One belt drives the wrist bend of a robot, from a motor shaft to a gear's input shaft at equal speed. Design one pulley for both ends; that makes 3,000 a year.

The belt is HTD with 3 mm pitch, 117 teeth and 8 mm width, and the shafts are 130.5 mm apart. Both shafts are 11 mm with a 0.5 mm flat. The belt's middle runs 14 mm out from the motor's plate and 6 mm out from the gear's case. Each shaft offers at least 18 mm of length, inside a circle of 40 mm. Torque is 0.64 N m steady and about 1.3 N m at peak, both ways, at up to 3,600 rpm. The belt must not walk off. The space is dry and covered.

The belt is 351 mm long and the two straight spans take 261 mm. The 90 mm left are two half wraps, so each pulley has 30 teeth. Peak pull is about 1.3 N m / 14.3 mm = 90 N, which aluminium 6061 carries easily. It also keeps the inertia low at 3,600 rpm.

The pulley is turned and then toothed. It is 17 mm long: a 10 mm rim for the 8 mm belt, and a 7 mm hub. I make the hub 33 mm across, about 1.4 mm higher than the belt's back, so it doubles as a flange. Mounted facing opposite ways, the two pulleys hold the belt from both sides, and this also suits the different distances to plate and case. If the grooves stopped 0.5 mm short of the hub, the teeth of a drifting belt would run onto the closed ends before its edge reached the flange. So a neck 1 mm wide and 1.3 mm deep is turned in the rim, right against the hub. The grooves are 1.25 mm deep, so they open into the neck, and the tool that slots them from the free end has room to run out. The belt starts 1 mm from the hub with its full width on the teeth, and still has 7 mm on them when it runs against the hub.

Two M4 set screws at 90° go through the hub. One bears on the shaft's flat.

CAD program (FreeCAD, mm):

```python
"""Pulley 30. z = 0 is the hub's free end; the belt's middle runs at z = 12."""

import math
import FreeCAD as App
import Part
from FreeCAD import Vector

X, Y, Z = Vector(1, 0, 0), Vector(0, 1, 0), Vector(0, 0, 1)
LEAD_IN = 0.5


def polar(r, angle, x=0, y=0):
    return Vector(x + r * math.cos(math.radians(angle)), y + r * math.sin(math.radians(angle)), 0)


BELT_PITCH = 3
PITCH_LINE = 0.38
PULLEY_HUB, PULLEY_L, GROOVE_D, GROOVE_DEPTH, GROOVE_FLANK = 7, 17, 2, 1.25, 12
NECK_W, NECK_DEPTH = 1, 1.3  # deeper than the grooves, which run out into it
PULLEY_30 = (30, 11, 33)
teeth, bore, hub = PULLEY_30
pulley_radius = round(teeth * BELT_PITCH / (2 * math.pi) - PITCH_LINE, 2)


def half_section(points):
    """A face through (radius, z), to be revolved about z."""
    corners = [Vector(r, 0, z) for r, z in points]
    return Part.Face(Part.makePolygon(corners + corners[:1]))


def spun(points):
    return half_section(points).revolve(Vector(0, 0, 0), Z, 360)


def pulley_blank():
    """The hub is also the belt's flange; the two pulleys of a belt have it on opposite sides."""
    c = LEAD_IN
    return spun([
        (bore / 2 + c, 0), (hub / 2 - c, 0),
        (hub / 2, c), (hub / 2, PULLEY_HUB - c),
        (hub / 2 - c, PULLEY_HUB), (pulley_radius, PULLEY_HUB),
        (pulley_radius, PULLEY_L - c), (pulley_radius - c, PULLEY_L),
        (bore / 2 + c, PULLEY_L), (bore / 2, PULLEY_L - c),
        (bore / 2, c),
    ])


def pulley_neck():
    """The ring that is turned out of the rim, right against the hub."""
    end = PULLEY_HUB + NECK_W
    inside = pulley_radius - NECK_DEPTH
    return spun([(inside, PULLEY_HUB), (hub / 2, PULLEY_HUB), (hub / 2, end), (inside, end)])


def groove_flanks():
    """The steps from the ends of a groove's root arc out past the rim, along each flank."""
    return [polar(0.8 * GROOVE_D, side * GROOVE_FLANK) for side in (-1, 1)]


def pulley_grooves():
    depth = PULLEY_L - PULLEY_HUB - 0.5
    start, middle, end = [polar(GROOVE_D / 2, a) for a in (-90 - GROOVE_FLANK, 180, 90 + GROOVE_FLANK)]
    low, high = groove_flanks()
    root = Part.Arc(start, middle, end).toShape()
    flanks = Part.makePolygon([end, end + high, start + low, start])
    groove = Part.Face(Part.Wire([root] + flanks.Edges)).extrude(Z * depth)
    groove.translate(Vector(pulley_radius - GROOVE_DEPTH + GROOVE_D / 2, 0, PULLEY_L - depth))
    return [groove.rotated(Vector(0, 0, 0), Z, 360 * k / teeth) for k in range(teeth)]


def pulley_taps():
    depth = (hub - bore) / 2 + 1
    return [Part.makeCylinder(4 / 2, depth, way * (hub / 2) + Z * (PULLEY_HUB / 2), way * -1) for way in (X, Y)]


part = pulley_blank().cut(pulley_neck())
part = part.cut(pulley_grooves())
part = part.cut(pulley_taps())

result = part.removeSplitter()
Part.show(result)
```
